- Carries the autopilot of a multirotor above its power board.
- Datum: centre of the deck, x forward.
- Below: four 5 mm posts with M3 threads at (±36, ±14) mm. M3 button-head screws, 8 mm long with heads 1.65 mm high, come from above.
- Above: a foam pad, 60 × 36 × 2 mm, stuck down in the centre. On it sits the autopilot, 86 × 42 mm and 91 g, which overhangs the screws.
- A 3 mm lead rises at x = 58 mm and must stay clear.
- Rotors shake the frame at 33 to 41 Hz in hover and at up to 68 Hz at full thrust. A hard landing reaches 15 g.
- Needed: 200 a year.

At 15 g the autopilot weighs under 14 N, so strength settles nothing here. The deck must be flat, stay stiff between its posts and keep clear of the lead.

I rout a plain rectangle from 2 mm 7075 sheet, 90 × 46 mm with 5 mm corners. It reaches 2 mm past the autopilot all round, and its end at x = 45 leaves over 11 mm to the lead. The four 3.4 mm holes have 9 mm from centre to each near edge.

The screw heads lie under the autopilot but outside the pad: their inner edge is at x = 33, the pad ends at 30. At 1.65 mm high, they stay 0.35 mm below the box while the pad keeps its 2 mm. An 8 mm screw leaves 6 mm for the post's thread.

The model, in CadQuery:

```python
"""Autopilot deck."""

import cadquery as cq

CLEAR = {2.5: 2.9, 3: 3.4, 4: 4.5}
PLATE_T = 2
DECK, DECK_POST = (90, 46), (36, 14)


def four(x, y):
    return [(x, y), (-x, y), (-x, -y), (x, -y)]


result = (
    cq.Workplane("XY")
    .rect(*DECK)
    .extrude(PLATE_T)
    .edges("|Z")
    .fillet(5)
    .faces(">Z")
    .workplane(origin=(0, 0, PLATE_T))
    .pushPoints(four(*DECK_POST))
    .hole(CLEAR[3])
)
```
